People work under the raised deck of a lifting vehicle. Two loose props must then keep it from coming down, even if the oil is let out.

- Each prop stands beside a vertical column of 40 mm diameter, between a fixed ring below (64 mm outside, with a rubber wiper inside 50 mm) and a 75 mm collar above. With the deck up, the gap is 216 mm.
- The deck has four such columns, 520 x 820 mm apart, with ball joints on top that let it tilt.
- It goes on from the side, by hand, and cannot fall off the column.
- On one side a plate's edge lies 37 mm from the column's axis, open over 76 mm of width.
- Worst case is the full load left on the deck: 15.5 kN a prop.
- When not in use it lies on the vehicle's floor plate, held by an M8 wing screw 70 mm inside a side door.
- Easily seen; 120 a year.

It has to go round a column from the side, so the section must be open: a 55 x 60 x 5 mm channel in S235, 210 mm long. That leaves 6 mm to slip it in, and at a propped column the deck sinks by no more than that. It is not a stock size, so it is bent from 5 mm sheet, with inside radii of 5 mm; the program draws the corners sharp.

The 45 mm inside width clears the 40 mm column, and the walls land partly on the steel ring outside its wiper. The bent section has 793 mm², so 15.5 kN makes 20 MPa, and a little over twice that where only part of the end bears on the ring.

Holes for a 6 mm pin run through both flanges, 51 mm from the back. With the column against the back, the pin passes about 3 mm behind it and locks the prop on. The flanges then reach 35 mm from the axis, inside the 37 allowed. A 9 mm hole in the back, 30 mm from one end, takes the wing screw within reach of the door. Yellow powder coat makes it visible.

Two props are not enough. With the oil out, a load whose middle lies more than 32 mm (the ring's radius) beside the line through the props tips the deck, and a free corner comes down by more than the 6 mm. An empty deck tips too when both props stand on one side or at one end, as its middle then lies 260 or 410 mm from their line. So a vehicle gets four, one for each column: twice the brief's number, and 240 a year. Before anyone works under the deck, loaded or empty, each of the four columns must have its prop. A stiff deck may still rest mainly on two of them, so each is made for the full 15.5 kN. All four are alike, and the program below draws one.

They are stowed in twos at the two places on the floor plate, backs down. The upper one's rounded corners sink 1.3 mm between the lower one's flanges, which keeps it from sliding off sideways, and the pair is 119 mm high. One wing screw holds both through their 9 mm holes. It has 64 mm to go to the floor plate, so it must be an M8 x 70, which leaves 6 mm for the thread. The vehicle's designer is asked for the two more props with their pins, for these two longer screws, and to keep that height free; the floor plate's threads stay as they are.

CAD program (FreeCAD, mm):

```python
"""Service prop. A channel that is stood round a guide column to hold the deck up, and pinned behind the column; it is stowed behind a door.
A vehicle has four, one for each column; they are stowed in twos, one on the other.
y = 0 is the outside of its back, and z = 0 the middle of its length."""

import FreeCAD as App
import Part
from FreeCAD import Vector

PROP = (55, 60, 5)
PROP_L = 210
PROP_SCREW_Z = -75
PROP_PIN_D = 6
PROP_PIN_Y = 51
CLEAR = {3: 3.4, 4: 4.5, 5: 5.5, 6: 6.6, 8: 9, 10: 11, 12: 13.5}  # ISO 273 clearance holes

w, h, wall = PROP
outside = Part.makeBox(w, h, PROP_L, Vector(-w / 2, 0, -PROP_L / 2))
inside = Part.makeBox(w - 2 * wall, h - wall, PROP_L, Vector(wall - w / 2, wall, -PROP_L / 2))
p = outside.cut(inside)
p = p.cut(Part.makeCylinder(CLEAR[8] / 2, wall, Vector(0, 0, PROP_SCREW_Z), Vector(0, 1, 0)))
p = p.cut(Part.makeCylinder((PROP_PIN_D + 0.2) / 2, w, Vector(-w / 2, PROP_PIN_Y, 0), Vector(1, 0, 0)))

result = p
Part.show(result)
```
